The base carries a tabletop gas barbecue's hot bowl and its gas parts. 20,000 a year. Datum: table top under the grill's middle; x right, y rear, z up; mm.

- Bowl: four 20 mm ceramic spacers, undersides at z 76, radius 115, on the diagonals. An 8 mm sleeve passes through each and moves 0.5 radially.
- Feet: 39 across, 15 high, radius 281, diagonals, M5.
- Tap: front face y -157, spindle z 45, two M4 threads 33 apart.
- Knob: 42 across, from y -169 forward, pushed 3.
- Gas inlet: 14 mm hexagon along y, x 68, z 45, flats upright, leaving rearward; resists 20 Nm. Its clamp: M4 at x 51 and 85, y 129, z 59.
- Cup carrier: four M4, radius 250, diagonals, z 29.
- Cup: 140 wide, rim z 30, leaves left.
- Burner tube: 18 across, y -105, down to z 56.
- Air rises through the middle.
- Load 230 N.

So many seats at different heights call for a casting. I choose die-cast aluminium A380 with 3 mm walls, powder coated, as a shell open below. The knob's arch, the cup's hatch and the inlet's jaw open downward too, so all draw with the core.

A ring of 357 mm carries four legs out to the feet. Its middle is open, 204 mm across, for air, with a notch for the burner tube.

The spacers stand in 22 mm seats. Slots of 11 × 8.6 mm let the 8 mm sleeves move 1.5 mm each way radially, and only 0.3 mm sideways, so the four together keep the bowl centred.

For the inlet, two cheeks about 5 mm thick run in from the skirt, tied by a cross rib, with 14.1 mm between them at the hexagon. At 20 Nm each takes at least 20,000 / 8.1 = 2.5 kN, so this corner has to be proved by test. Mask the cheeks' inner faces before coating: the hexagon has only 0.05 mm of play on each side, and powder lies 0.06 to 0.1 mm thick, so it would not go in. The hatch is about 150 mm wide for the 140 mm cup.

The part in build123d (millimetres):

```python
"""Base."""

from functools import cache
from math import atan, cos, degrees, hypot, radians, sin, sqrt, tan
from build123d import *

UP = (Align.CENTER, Align.CENTER, Align.MIN)
SEAM = 210  # the lid's rim above the table
RIM_GAP = 1
BODY_R = 230
DRAFT = 2
CORE_DRAFT = 3
RIB_DRAFT = 1.3
SEAT_DRAFT = 0.55
CAST_R = 1
BOWL_Z = SEAM - RIM_GAP
MOUNT_R = 115
MOUNT_FACE = 121
BOSS_D = 9
RING_R = 105
STRAP_W = 18
FOOT_R, FOOT_D, FOOT_H = 281, 39, 15
BASE_R, BASE_DRAFT, BASE_EDGE, LEG_HALF, ROOT_R = 178.5, 2.5, 1.5, 27, 18
DECK_SLOPE = 19.5
RIDGE_R, RIDGE_Z, RIDGE_ROUND, OPENING_R, OPENING_Z, BASE_WALL = 130, 88, 6, 102, 77, 3
KNOB_Z, ARCH_R, ARCH_HALF, PANEL_Y = 45, 23, 26.5, -161
MARK_Y, MARK_D, MARK_DEPTH = (-160, -170), 5, 0.5
TAP_Y, HATCH_HALF, HATCH_Z, NOTCH_W = -157, 75, 42, 26
JAW_Y, JAW_Z, JAW_W, JAW_T, JAW_R = 143, 37, 37, 5, 0.7  # a jaw inside the skirt holds the inlet's hexagon against the hose nut's 20 Nm
JAW_PLAY, JAW_ROOF = 0.05, 0.4  # at the hexagon's flats, and over it
VEE_W, VEE_T, VEE_DEPTH = 12, 4, 2.5  # the hexagon's seat over the saddle
INSULATOR_H = 12
SEAT_D = 22
SEAT_T = 3.5
MOUNT_SLOT_L, MOUNT_SLOT_W = 11, 8.6  # radial slots centre the bowl and let it grow when hot
SEAT_Z = BOWL_Z - MOUNT_FACE - INSULATOR_H
CARRIER_Z = 29
EAR_R = 250
TAP_HOLES = 33
SPINDLE_D = 8
PIPE_X = 68
PIPE_END_Y = 130
SADDLE_Y = 129
SADDLE_HOLE = 17
SADDLE_RISE = 6
ADAPTER_AF = 14
ADAPTER_SOCKET = 9
ADAPTER_R = ADAPTER_AF / sqrt(3)  # to the hexagon's corners
SCREWS = {4: (8, 3.1, 0.7, 4.5), 5: (9.5, 3.7, 0.8, 5.5)}


def slope(angle):
    return tan(radians(angle))


def spoke(r, angle, z=0):
    return Vector(r * cos(radians(angle)), r * sin(radians(angle)), z)


def diagonals(r, z=0):
    return [spoke(r, angle, z) for angle in range(45, 360, 90)]


def deck_z(r):
    """Height of the base's sloping top."""
    return RIDGE_Z - (r - RIDGE_R) * slope(DECK_SLOPE)


SADDLE = Pos(PIPE_X, SADDLE_Y, KNOB_Z + ADAPTER_R + SADDLE_RISE)
ADAPTER = Pos(PIPE_X, PIPE_END_Y - ADAPTER_SOCKET, KNOB_Z) * Rot(-90, 0, 0)
HEXAGON = ADAPTER * Rot(0, 0, 30)  # two flats stand upright
SADDLE_SCREWS = [(SADDLE * Pos(x, 0, 0)).position for x in (-SADDLE_HOLE, SADDLE_HOLE)]


def hole(at, along, d, depth):
    return {"at": tuple(at), "along": tuple(along), "d": d, "depth": depth}


def tapped(at, along, size, thread, depth):
    return {**hole(at, along, size - SCREWS[size][2], depth), "tap": size, "tap_depth": thread}


BASE_HOLES = [
    *[tapped(p, (0, 0, 1), 5, 11, 14) for p in diagonals(FOOT_R, FOOT_H)],
    *[tapped(p, (0, 0, 1), 4, 9, 12) for p in diagonals(EAR_R, CARRIER_Z) + SADDLE_SCREWS],
    *[hole((x, PANEL_Y, KNOB_Z), (0, 1, 0), d, 10) for x, d in ((-TAP_HOLES / 2, SCREWS[4][3]), (0, SPINDLE_D + 4), (TAP_HOLES / 2, SCREWS[4][3]))]]


def turned(*outline):
    """A solid of revolution about z from its (r, z) outline."""
    with BuildPart() as solid:
        with BuildSketch(Plane.XZ):
            Polygon(*outline, align=None)
        revolve(axis=Axis.Z)
    return solid.part


def sharp(solid, inside=True):
    """The solid's sharp inside corners, or else its sharp outside edges."""
    normals = {edge: [] for edge in solid.edges()}
    for face in solid.faces():
        for edge in face.edges():
            normals[edge].append(face.normal_at(edge @ 0.5))
    kinks = {edge: n[0] - n[-1] for edge, n in normals.items()}
    return ShapeList(edge for edge, kink in kinks.items() if kink.length > 0.3 and solid.is_inside(edge @ 0.5 + kink * 0.1) == inside)


def boss(at, d, length, draft=DRAFT):
    """A drafted boss with its face at the point; it widens upward, or downward if the length is negative."""
    return turned((0, 0), (d / 2, 0), (d / 2 + abs(length) * slope(draft), length), (0, length)).moved(Pos(at))


def drilled(h):
    """What the drill, and the tap after it, take out."""
    r, major, thread = h["d"] / 2, h.get("tap", 0) / 2, h.get("tap_depth")
    mouth = [(major, -1), (major, thread), (r, thread)] if thread else [(r, -1)]
    return turned((0, -1), *mouth, (r, h["depth"] - r / slope(59)), (0, h["depth"])).moved(Plane(h["at"], z_dir=h["along"]).location)


def base_plan(inset):
    tip = FOOT_D / 2 - inset
    lean = degrees(atan((LEG_HALF - FOOT_D / 2) / (FOOT_R - BASE_R)))
    side = Vector(FOOT_R, 0) + spoke(tip, 90 - lean)
    heel = side + spoke(FOOT_R / 2, 180 - lean)
    with BuildSketch() as leg:
        with BuildLine():
            Polyline(side, heel, (heel.X, -heel.Y), (side.X, -side.Y))
            ThreePointArc((side.X, -side.Y), (FOOT_R + tip, 0), side)
        make_face()
    with BuildSketch() as plan:
        Circle(BASE_R - inset, align=Align.CENTER)
        with PolarLocations(0, 4, 45):
            add(leg.sketch)
        fillet([v for v in plan.vertices() if hypot(v.X, v.Y) < BASE_R + 1 and abs(v.Y) > 1], ROOT_R + inset)
    return plan.sketch


@cache
def base_form(inset=0):
    """The ring with its four legs, under a top that rises to a ridge and dishes in; inset gives the room below."""
    end, drop = FOOT_R + FOOT_D, inset / cos(radians(DECK_SLOPE))
    top = turned((0, 0), (end, 0), (end, deck_z(end) - drop), (RIDGE_R, RIDGE_Z - drop), (OPENING_R - 3, OPENING_Z - drop - 1), (0, OPENING_Z - drop - 1))
    top = top.fillet(RIDGE_ROUND - inset, top.edges().group_by(Axis.Z)[-1])
    with BuildPart() as form:
        with BuildSketch(Plane.XY.offset(FOOT_H)):
            add(base_plan(inset))
        extrude(amount=RIDGE_Z, taper=BASE_DRAFT)
        add(top, mode=Mode.INTERSECT)
        deck = form.faces().filter_by(GeomType.CONE).sort_by(SortBy.AREA)[-1]
        fillet([e for e in deck.edges() if max((e @ 0).Z, (e @ 1).Z) < OPENING_Z], BASE_EDGE)
    return form.part


def base_notches():
    """The knob's arch in front, the cup's hatch on the left, the inlet's jaw and seat behind, and the slots for the bowl's sleeves."""
    with BuildPart() as notches:
        with BuildSketch(Plane.XZ.offset(-PANEL_Y + 6)):
            with BuildLine():
                arch = CenterArc((0, KNOB_Z), ARCH_R, 6, 168)
                Polyline(arch @ 1, (-ARCH_HALF, FOOT_H), (ARCH_HALF, FOOT_H), arch @ 0)
            make_face()
        extrude(amount=20)
        with BuildSketch(Plane.YZ.offset(-RIDGE_R - 20)) as hatch:
            with Locations((0, FOOT_H)):
                Trapezoid(2 * HATCH_HALF, HATCH_Z - FOOT_H, 87, align=(Align.CENTER, Align.MIN))
            fillet(hatch.vertices().group_by(Axis.Y)[-1], 3)
        extrude(amount=-35)
        with BuildSketch(Plane.XZ.offset(JAW_T - JAW_Y)) as mouth:
            half, eaves = ADAPTER_AF / 2 + JAW_PLAY, KNOB_Z + ADAPTER_R / 2 + JAW_ROOF
            lip = half + (eaves - JAW_Z) * slope(SEAT_DRAFT)
            side = [(lip + (JAW_Z - FOOT_H) * slope(CORE_DRAFT), FOOT_H), (lip, JAW_Z), (half, eaves)]
            Polygon(*[(PIPE_X + x, z) for x, z in side], (PIPE_X, eaves + ADAPTER_R / 2), *[(PIPE_X - x, z) for x, z in side[::-1]], align=None)
            fillet(mouth.vertices().sort_by(Axis.Y)[-3:], CAST_R)
        extrude(amount=JAW_Y - BASE_R)
        with BuildSketch(Plane(HEXAGON)):
            RegularPolygon(ADAPTER_R, 6)
        extrude(amount=STRAP_W)
        with BuildSketch(Plane.XY.offset(SEAT_Z + 0.5)):
            with PolarLocations(MOUNT_R, 4, 45):
                SlotOverall(MOUNT_SLOT_L, MOUNT_SLOT_W)
        extrude(amount=-SEAT_T - 1, taper=-2 * CORE_DRAFT)
    return notches.part


def tap_wall():
    """The recess behind the knob; its back wall is nearly upright where the tap and its screws bear."""
    band, tall, lean = 6, RIDGE_Z - FOOT_H, slope(RIB_DRAFT)
    near = band * slope(SEAT_DRAFT)
    levels = [(FOOT_H, -near - (KNOB_Z - band - FOOT_H) * lean), (KNOB_Z - band, -near), (KNOB_Z + band, near), (RIDGE_Z, near + (RIDGE_Z - KNOB_Z - band) * lean)]
    inner, outer = ARCH_HALF + 0.5, ARCH_HALF + BASE_WALL
    with BuildPart() as recess:
        with BuildSketch(Plane.YZ):
            Polygon((-BODY_R, FOOT_H), *[(PANEL_Y - out, z) for z, out in levels], (-BODY_R, RIDGE_Z), align=None)
        extrude(amount=BASE_R, both=True)
        with BuildSketch(Plane.XZ):
            Polygon((-inner, FOOT_H), (inner, FOOT_H), (inner - tall * lean, RIDGE_Z), (tall * lean - inner, RIDGE_Z), align=None)
        extrude(amount=BODY_R, mode=Mode.INTERSECT)
    with BuildPart() as wall:
        with BuildSketch(Plane.YZ):
            Polygon((-BASE_R, FOOT_H), *[(TAP_Y + out, z) for z, out in levels], (-BASE_R, RIDGE_Z), align=None)
        extrude(amount=BASE_R, both=True)
        with BuildSketch(Plane.XZ):
            Polygon((-outer, FOOT_H), (outer, FOOT_H), (outer + tall * lean, RIDGE_Z), (-outer - tall * lean, RIDGE_Z), align=None)
        extrude(amount=BODY_R, mode=Mode.INTERSECT)
        add(recess.part, mode=Mode.SUBTRACT)
    return wall.part


def inlet_jaw():
    """Two cheeks that run in from the skirt along the hexagon's flats, and the rib that ties them."""
    with BuildPart() as jaw:
        with BuildSketch(Plane((PIPE_X, JAW_Y, JAW_Z))) as plan:
            SlotOverall(JAW_W, JAW_T)
            Rectangle(ADAPTER_AF + 2 * JAW_T, BASE_R - JAW_Y, align=(Align.CENTER, Align.MIN))
            fillet(plan.vertices().group_by(Axis.Y)[1].sort_by(Axis.X)[1:3], 2 * CAST_R)
        extrude(amount=RIDGE_Z - JAW_Z, taper=-RIB_DRAFT)
        with BuildSketch(Plane((PIPE_X, JAW_Y + JAW_T / 2, JAW_Z))):
            RectangleRounded(ADAPTER_AF - CAST_R, BASE_R - JAW_Y, 3 * CAST_R, align=(Align.CENTER, Align.MIN))
        extrude(amount=RIDGE_Z - JAW_Z, taper=RIB_DRAFT, mode=Mode.SUBTRACT)
    return jaw.part


@cache
def base_room():
    with BuildPart() as room:
        add(base_form(BASE_WALL))
        add(tap_wall(), mode=Mode.SUBTRACT)
        add([boss(p, BOSS_D + 1, 25) for p in diagonals(FOOT_R, FOOT_H)], mode=Mode.SUBTRACT)
        add([boss(p, BOSS_D, 25) for p in diagonals(EAR_R, CARRIER_Z) + SADDLE_SCREWS], mode=Mode.SUBTRACT)
        add([boss(p, SEAT_D + 2 * BASE_WALL, 15, CORE_DRAFT) for p in diagonals(MOUNT_R, SEAT_Z - SEAT_T)], mode=Mode.SUBTRACT)
        with BuildSketch(Plane(SADDLE).offset(-SADDLE_RISE - VEE_DEPTH)):  # the saddle clamps the hexagon into this web
            SlotOverall(VEE_W, VEE_T)
        extrude(amount=40, taper=-RIB_DRAFT, mode=Mode.SUBTRACT)
        fillet(sharp(room.part, False).filter_by_position(Axis.Z, FOOT_H + 1, RIDGE_Z), CAST_R)
        add(inlet_jaw(), mode=Mode.SUBTRACT)
        fillet(sharp(room.part, False).filter_by_position(Axis.Z, FOOT_H + 1, RIDGE_Z), JAW_R)
    return room.part


@cache
def base_outside():
    with BuildPart() as outside:
        add(base_form())
        add([boss(p, SEAT_D, 15, CORE_DRAFT) for p in diagonals(MOUNT_R, SEAT_Z)], mode=Mode.SUBTRACT)
        fillet(sharp(outside.part), CAST_R)
        with BuildSketch(Plane.XY.offset(OPENING_Z - 2 * BASE_WALL)):  # the open middle, with room for the mixing tube
            Circle(OPENING_R)
            with Locations((0, -RING_R)):
                Circle(NOTCH_W / 2)
        extrude(amount=RIDGE_Z, mode=Mode.SUBTRACT)
        with Locations(*[Location((0, y, deck_z(-y) - MARK_DEPTH), (DECK_SLOPE, 0, 0)) for y in MARK_Y]):  # the knob is read against these
            Cone(MARK_D / 2, MARK_D / 2 + 1, 2, align=UP, mode=Mode.SUBTRACT)
    return outside.part


with BuildPart() as base:
    add(base_outside())
    add(base_room(), mode=Mode.SUBTRACT)
    add(base_notches(), mode=Mode.SUBTRACT)
    add([drilled(h) for h in BASE_HOLES], mode=Mode.SUBTRACT)

result = base.part
```
